Fume from one side of a laser cutting bed leaves a collecting box inside the bed and must reach the customer's suction hose behind it. Measured from the box's flat rear face, which has a 242 mm hole on the outlet's axis, the outer face of the rear cladding lies 486 mm away and has a 254 mm hole on the same axis. Outside the cladding, a hose of 250 mm bore has to slip on and be clamped over at least 70 mm. The air carries fine steel dust under light suction, and 240 pieces are needed a year.

This is a straight pipe, so I roll it from one laser-cut sheet of DC01 and weld the seam. The hose sets the outside at 250 mm, which also leaves 2 mm all round in the cladding's hole. With a 1.5 mm wall the bore is 247 mm. That is 5 mm more than the hole in the box, so the pipe's end stands fully on the box's face and can be welded round, with no lip facing the flow.

The length is 571 mm: 486 to the cladding and 85 beyond it for the hose and its clamp. Both ends are cut square, and the blank is a plain rectangle about 780 mm long. Drawn tube of this size and wall would have to be bought in specially for 240 short lengths; sheet is already in the shop.

The part in FreeCAD (millimetres):

```python
"""Exhaust stub."""

import FreeCAD as App
import Part
from FreeCAD import Vector

END_X = 2050
STUB_D = 250
STUB_OUT = 85
DUCT_T = 1.5
TABLE_X = 120
BAYS = 5
BAY_PITCH = 624
BULKHEAD_T = 8
STATION_XS = [TABLE_X + (k - BAYS / 2) * BAY_PITCH for k in range(BAYS + 1)]
PLENUM_DEPTH = 120

PLENUM_X = STATION_XS[0] - BULKHEAD_T / 2 - PLENUM_DEPTH
STUB_L = PLENUM_X + END_X + STUB_OUT

# takes a 250 mm duct hose
stub = Part.makeCylinder(STUB_D / 2, STUB_L)
stub = stub.cut(Part.makeCylinder(STUB_D / 2 - DUCT_T, STUB_L + 2, Vector(0, 0, -1)))

result = stub
Part.show(result)
```
